A small aluminium slider runs along the flat side of a steel bar and must stay wherever a finger leaves it, even when the tool is shaken or turned over. It weighs only a few grams. Design the spring that gives it drag.

The spring lives in a pocket in the slider that faces the bar. The pocket is 12.0 mm long and 4.8 mm wide with round ends, and its floor lies 2.5 mm from the bar's side. The slider moves across the pocket's length, in the direction of its width. Along the way the bar has conical dimples of 4.8 mm diameter and 120° point angle, centred on the spring's path, which it must ride over without catching.

The slider's face is 1.9 mm from the bar, so the pocket is only 0.6 mm deep and must still keep the spring in. Expect oil, damp and copper dust. We need 8,000 a year.

Drag needs only a few newtons in 2.5 mm of depth, so a bent strip does it where a coil would have no room. The strip is hard stainless 301, 0.2 mm thick and 4.4 mm wide, blanked and bent on a multi-slide.

It is a shallow V with a flat crown. The crown rubs on the bar and the two legs rise at 47° to the pocket's floor, where their round ends fit the pocket. Over the legs it measures about 11.5 mm, so the pocket's ends keep it in place. The bends' inside radius is 1 mm, large enough for hard strip. At 4.4 mm wide, a round crown does not span a 4.8 mm dimple: centred over one, it drops 0.12 mm (0.2 mm × tan 30°), loses about 7 N of its press in 0.3 mm strip and must then climb a 30° wall on its square edges, so it catches. The crown is therefore a flat 6 mm long, which bridges the dimples from side to side: under load it rests on its two bends, 3 mm from the middle, and a dimple reaches only 2.4 mm.

The shape here is the fitted one, 2.5 mm deep. Made to that depth it would only touch the pocket's floor and not press, so the spring is bent to 2.7 mm deep when free, 0.2 mm more than it sits, with its legs at about 51.5°. As a beam that rests on its two bends and is loaded 2.6 mm outside them, its rate is about 40 N/mm: each 0.1 mm of squeeze adds about 4 N, so 0.2 mm presses with about 8 N. In 0.3 mm strip it would be 3.4 times as stiff.

The part in CadQuery (millimetres):

```python
"""Drag spring. A V of strip with a flat crown; its crown is on the origin and its legs rise toward +z."""

from math import cos, radians, sin
import cadquery as cq

# As fitted, 2.5 deep; when free the legs stand at 51.5 degrees, which makes it 2.7 deep
LEAF_T, LEAF_W, LEAF_L, LEAF_R, LEAF_ANGLE = 0.2, 4.4, 2.71, 1, 47
LEAF_FLAT = 6  # the crown's flat bridges the 4.8 dimples


def polar(radius, angle):
    return (radius * cos(radians(angle)), radius * sin(radians(angle)))


# Half of the flat, and the bend at its end
half_crown = (
    cq.Workplane("XZ", origin=(LEAF_FLAT / 2, 0, LEAF_R + LEAF_T))
    .moveTo(-LEAF_FLAT / 2, -LEAF_R)
    .lineTo(0, -LEAF_R)
    .threePointArc(polar(LEAF_R, -90 + LEAF_ANGLE / 2), polar(LEAF_R, -90 + LEAF_ANGLE))
    .lineTo(*polar(LEAF_R + LEAF_T, -90 + LEAF_ANGLE))
    .threePointArc(polar(LEAF_R + LEAF_T, -90 + LEAF_ANGLE / 2), (0, -LEAF_R - LEAF_T))
    .lineTo(-LEAF_FLAT / 2, -LEAF_R - LEAF_T)
    .close()
    .extrude(LEAF_W / 2, both=True)
)

# The leg starts where the crown's outer arc ends, tangent to it
x, z = polar(LEAF_R + LEAF_T, -90 + LEAF_ANGLE)
leg_plane = cq.Plane(
    origin=(LEAF_FLAT / 2 + x, 0, LEAF_R + LEAF_T + z),
    xDir=(cos(radians(LEAF_ANGLE)), 0, sin(radians(LEAF_ANGLE))),
    normal=(-sin(radians(LEAF_ANGLE)), 0, cos(radians(LEAF_ANGLE))),
)
leg = (
    cq.Workplane(leg_plane)
    .moveTo(0, -LEAF_W / 2)
    .lineTo(LEAF_L - LEAF_W / 2, -LEAF_W / 2)
    .threePointArc((LEAF_L, 0), (LEAF_L - LEAF_W / 2, LEAF_W / 2))
    .lineTo(0, LEAF_W / 2)
    .close()
    .extrude(LEAF_T)
)

half = half_crown.union(leg)
leaf = half.union(half.mirror("YZ"))

result = leaf
```
